Robot brackets hold a magnetic gripper by this body, which roofs its gears, carries its rotary actuator (60 N m) and hangs 17,366 N of magnet housing (from x = −48) below; 150 a year, 150 °C, dusty. From the underside on the actuator's axis: gears of 84 mm at x = 0, 80, 160, 240 reach z = 19.5, their 37 x 7 bearings z = 27; under the gears, inside this body, lies a bearing plate 7.7 thick, with a radius of 42.5 round each gear and 55 wide between them; ten M8 threads below lie at x = −38.5 to 278.5, pitch 79.25, y = ±35, and 6 mm dowels rise to z = 29 at x = 40 and 200, y = −22.5. The actuator, 140 long, sits at z = 107.5 on M8 at (±60, ±30), with a 108 x 11.5 boss, a 44.95 x 4 pilot and a 39 mm coupling below, and leaks some air downward. Brackets: sides 97.6 apart, z = 32, M8 at x = −50 and 266, 8 mm dowels at −25 and 241; ends x = −70 and 296, M8 y = ±19.25, z = 25.

One block of aluminium 6061-T6, milled and anodised, keeps gears, actuator and brackets in line. It is light and doesn't short the magnets below.

A low deck covers the gears and a 140 mm tower carries the actuator. The boss needs a 112 mm recess, wider than the body, so the tower's top swells to 120 mm and keeps 4 mm of wall. A 45.02 mm seat centres the pilot, and an O-ring groove round it shuts the coupling's well.

The gear room has a radius of 43 mm, leaving 5.8 mm side walls. Bearing pockets give 0.3 mm of end float.

Ten M8 carry 1.74 kN each. Four stand in deep counterbores under the actuator, so it comes off first. One dowel has a round hole, the other a slot, as aluminium outgrows the steel below.

Leaked air leaves by a slit 5 x 0.3 mm in the underside, which opens downward beyond the magnet housing's rear end.

CAD program (CadQuery, mm):

```python
"""Drive housing. Origin under the actuator's axis on the underside.
Constants ending in _Z count from the gripper's working face, 62.5 lower."""

import math
import cadquery as cq

WIDTH = 97.6
STATION_PITCH = 80
STATIONS = [k * STATION_PITCH for k in range(4)]
WEBS = [x + STATION_PITCH / 2 for x in STATIONS[:-1]]
MIDDLE = STATIONS[-1] / 2
BOLT_PITCH, BOLT_Y = 79.25, 35
BOLT_XS = [MIDDLE + k * BOLT_PITCH for k in range(-2, 3)]
BOLTS = [(x, side * BOLT_Y) for x in BOLT_XS for side in (-1, 1)]
PITCH = {3: 0.5, 5: 0.8, 6: 1, 8: 1.25, 10: 1.5}  # ISO metric coarse
TAP_DRILL = {3: 2.5, 5: 4.2, 6: 5, 8: 6.8, 10: 8.5}
CLEAR = {5: 5.5, 6: 6.6, 8: 9, 10: 11}
LEAD = 0.5  # lead-in chamfers
BREAK = 0.3  # broken edges
SLIP = 0.02
SHOE_H = 10
BLOCK_H = 52.5
BLOCK_Z = SHOE_H
MOUNT_DOWEL_D, MOUNT_DOWEL_H = 8.02, 10  # takes an ISO 2338 dowel 8 m6
DOWEL_D, DOWEL_L, DOWEL_SEAT, DOWEL_Y = 6, 40, 11, -22.5  # one pair locates both bearing plate and drive housing
DOWELS = [(WEBS[0], DOWEL_Y), (WEBS[-1], DOWEL_Y)]
DOWEL_SLOT_L = 8  # in each of the two the second dowel stands in a slot, as aluminium grows more than steel
DRIVE_Z, DECK_Z, BULGE_Z, TOWER_Z = BLOCK_Z + BLOCK_H, 107, 152.5, 170
DRIVE_L, TOWER_L = 366, 140
REAR_X = -TOWER_L / 2
NOSE_X = REAR_X + DRIVE_L
CORNER_R, TOWER_R, BULGE_D, BULGE_BLEND = 4, 10, 120, 6
MOUNT_Z, MOUNT_THREAD = 94.5, 16
TAP_FROM_NOSE, TAP_SPAN, DOWEL_FROM_NOSE, DOWEL_SPAN = 30, 316, 55, 266
MOUNT_TAP_XS = [NOSE_X - TAP_FROM_NOSE - TAP_SPAN, NOSE_X - TAP_FROM_NOSE]
MOUNT_DOWEL_XS = [NOSE_X - DOWEL_FROM_NOSE - DOWEL_SPAN, NOSE_X - DOWEL_FROM_NOSE]
END_TAP_Y, END_TAP_Z = 19.25, 87.5
CBORE_D, DECK_SEAT_Z = 15, 97.5
TOWER_SEAT_Z = 117.5
DECK_BOLTS = [p for p in BOLTS if p[0] > TOWER_L / 2]
TOWER_BOLTS = [p for p in BOLTS if p[0] < TOWER_L / 2]
RECESS_D, RECESS_H, WELL_D = 112, 12, 44.5
PILOT_SEAT_D, PILOT_SEAT_H = 45.02, 6  # H7 on the actuator's h9 pilot: closer than the coupling's play in pinion 1
GLAND_BORE, GLAND_CORD, GLAND_W, GLAND_H = 55, 3, 4, 1.8  # an O-ring under the actuator's boss shuts the well; squeezed 23%
GLAND_D = GLAND_BORE + GLAND_CORD
ACTUATOR_THREAD = 23
MODULE = 2
TEETH = 40
FACE_W = 11
PITCH_R = MODULE * TEETH / 2
TIP_D = 2 * (PITCH_R + MODULE)
BEARING_D = 37
BEARING_H = 7
BEARING_SHOULDER_D = 35
SEAT_D = BEARING_D + SLIP
END_FLOAT = 0.3
PINION_COLLAR_H = 0.5
PINION_H = 2 * (BEARING_H + PINION_COLLAR_H) + FACE_W
PINION_Z = DRIVE_Z + 1
UPPER_BEARING_Z = PINION_Z + PINION_H - BEARING_H
POCKET_TOP_Z = PINION_Z + PINION_H + 2
ROOM_D, ROOM_NECK_W, ROOM_BLEND = TIP_D + 2, 56, 9.5
ROOM_TOP_Z = UPPER_BEARING_Z + END_FLOAT
VENT_L, VENT_W, VENT_H, VENT_Y = 15, 5, 0.3, 17.5  # warm air, and what passes the actuator's shaft seal, leave by a slit under the rear overhang
VENT_X = -ROOM_D / 2
DOWEL_HOLE_H = DRIVE_Z + DOWEL_L - DOWEL_SEAT - ROOM_TOP_Z + LEAD
CORNERS = [(a, b) for a in (-1, 1) for b in (-1, 1)]
ACT_SCREW_X, ACT_SCREW_Y = 60, 30
ACT_SCREWS = [(a * ACT_SCREW_X, b * ACT_SCREW_Y) for a, b in CORNERS]


def facing(points, z, way=1):
    """Planes for holes that go into a level face, which looks up (1) or down (-1)."""
    return [cq.Plane(origin=(x, y, z), normal=(0, 0, way)) for x, y in points]


def on_sides(xs, z):
    return [cq.Plane(origin=(x, side * WIDTH / 2, z), normal=(0, side, 0)) for side in (-1, 1) for x in xs]


def on_ends(x0, x1, y, z):
    return [cq.Plane(origin=(x, side * y, z), normal=(way, 0, 0)) for x, way in ((x0, -1), (x1, 1)) for side in (-1, 1)]


def half_section(*points):
    """The outline (diameter, z) of a round piece, to be revolved about z."""
    return cq.Workplane("XZ").polyline([(d / 2, z) for d, z in points]).close()


def holes(part, planes, *steps):
    """Cuts a round hole at each plane. steps: (diameter, depth) from the mouth inward."""
    section = half_section((0, -steps[0][1]), *[(d, -depth) for d, depth in steps], (0, -steps[-1][1]))
    cutter = section.revolve(360, (0, 0), (0, 1)).val()
    for plane in planes:
        part = part.cut(cq.Workplane(obj=cutter.moved(plane.location)))
    return part


def led_in(d, depth, lead=LEAD, start=0):
    return [(d + 2 * lead, start), (d, start + lead), (d, depth)]


def drill_depth(size, thread):
    return thread + 3 * PITCH[size]


def tapped(size, thread):
    return [*led_in(size, thread, BREAK), (TAP_DRILL[size], thread), (TAP_DRILL[size], drill_depth(size, thread))]


def ream_drill(d):
    return round(d - 0.2, 1)


def reamed(d, depth):
    return [*led_in(d, depth), (ream_drill(d), depth), (ream_drill(d), depth + 1)]


def gear_room(height):
    room = cq.Workplane(origin=(MIDDLE, 0, 0)).rect(STATIONS[-1], ROOM_NECK_W).extrude(height)
    for x in STATIONS:
        room = room.union(cq.Workplane(origin=(x, 0, 0)).circle(ROOM_D / 2).extrude(height))
    return (
        room.edges("|Z")
        .filter(lambda e: abs(abs(e.Center().y) - ROOM_NECK_W / 2) < 1e-3)
        .fillet(ROOM_BLEND)
    )


def tower(z, height, bulge=False):
    body = (
        cq.Workplane(origin=(0, 0, z))
        .rect(TOWER_L, WIDTH)
        .extrude(height)
        .edges("|Z and <X")
        .fillet(CORNER_R)
        .edges("|Z and >X")
        .fillet(TOWER_R)
    )
    if bulge:
        body = (
            body.union(cq.Workplane(origin=(0, 0, z)).circle(BULGE_D / 2).extrude(height))
            .edges("|Z")
            .filter(lambda e: abs(math.hypot(e.Center().x, e.Center().y) - BULGE_D / 2) < 1e-3)
            .fillet(BULGE_BLEND)
        )
    return body


deck, top = DECK_Z - DRIVE_Z, TOWER_Z - DRIVE_Z
roof, pocket = ROOM_TOP_Z - DRIVE_Z, POCKET_TOP_Z - DRIVE_Z
shoulder = roof + BEARING_H

housing = (
    cq.Workplane(origin=((REAR_X + NOSE_X) / 2, 0, 0))
    .rect(DRIVE_L, WIDTH)
    .extrude(deck)
    .edges("|Z")
    .fillet(CORNER_R)
    .faces("|Z")
    .edges()
    .chamfer(LEAD)
)
housing = (
    housing.union(tower(deck - 1, BULGE_Z - DECK_Z + 1))
    .union(tower(BULGE_Z - DRIVE_Z, TOWER_Z - BULGE_Z, bulge=True))
    .faces(">Z")
    .edges()
    .chamfer(LEAD)
)

# Gear room
housing = housing.cut(gear_room(roof))
room_mouth = housing.faces("<Z").val().innerWires()[0]
housing = housing.newObject(room_mouth.Edges()).chamfer(LEAD)
housing = housing.cut(cq.Workplane(origin=(VENT_X, VENT_Y, 0)).slot2D(VENT_L + VENT_W, VENT_W).extrude(VENT_H))
housing = holes(
    housing,
    facing([(x, 0) for x in STATIONS], 0, -1),
    *led_in(SEAT_D, shoulder, start=roof),
    (BEARING_SHOULDER_D, shoulder),
    (BEARING_SHOULDER_D, pocket),
)
slot_x, slot_y = DOWELS[1]
housing = (
    housing.cut(
        cq.Workplane(origin=(slot_x, slot_y, roof)).slot2D(DOWEL_SLOT_L, DOWEL_D + SLIP).extrude(DOWEL_HOLE_H)
    )
    .edges(
        cq.selectors.BoxSelector(
            (slot_x - DOWEL_SLOT_L / 2, slot_y - DOWEL_SLOT_L / 2, roof - 0.1),
            (slot_x + DOWEL_SLOT_L / 2, slot_y + DOWEL_SLOT_L / 2, roof + 0.1),
        )
    )
    .chamfer(LEAD)
)
housing = holes(housing, facing(DOWELS[:1], roof, -1), *reamed(DOWEL_D + SLIP, DOWEL_HOLE_H))

# Actuator seat and the coupling's well
housing = holes(
    housing,
    facing([(0, 0)], top),
    *led_in(RECESS_D, RECESS_H),
    *led_in(PILOT_SEAT_D, RECESS_H + PILOT_SEAT_H, start=RECESS_H),
    (WELL_D, RECESS_H + PILOT_SEAT_H),
    (WELL_D, top - pocket),
)
housing = housing.cut(
    cq.Workplane(origin=(0, 0, top - RECESS_H))
    .circle((GLAND_D + GLAND_W) / 2)
    .circle((GLAND_D - GLAND_W) / 2)
    .extrude(-GLAND_H)
)
housing = holes(housing, facing(ACT_SCREWS, top), *tapped(8, ACTUATOR_THREAD))

# Housing screws
housing = holes(
    housing,
    facing(DECK_BOLTS, deck),
    *led_in(CBORE_D, DECK_Z - DECK_SEAT_Z),
    (CLEAR[8], DECK_Z - DECK_SEAT_Z),
    (CLEAR[8], deck),
)
housing = holes(
    housing,
    facing(TOWER_BOLTS, top),
    (CBORE_D, 0),
    (CBORE_D, TOWER_Z - TOWER_SEAT_Z),
    (CLEAR[8], TOWER_Z - TOWER_SEAT_Z),
    (CLEAR[8], top),
)

# Mounting faces for the robot's bracket: M8 x 1.25 and 8 mm dowels
housing = holes(housing, on_sides(MOUNT_TAP_XS, MOUNT_Z - DRIVE_Z), *tapped(8, MOUNT_THREAD))
housing = holes(housing, on_sides(MOUNT_DOWEL_XS, MOUNT_Z - DRIVE_Z), *reamed(MOUNT_DOWEL_D, MOUNT_DOWEL_H))
housing = holes(housing, on_ends(REAR_X, NOSE_X, END_TAP_Y, END_TAP_Z - DRIVE_Z), *tapped(8, MOUNT_THREAD))

result = housing
```
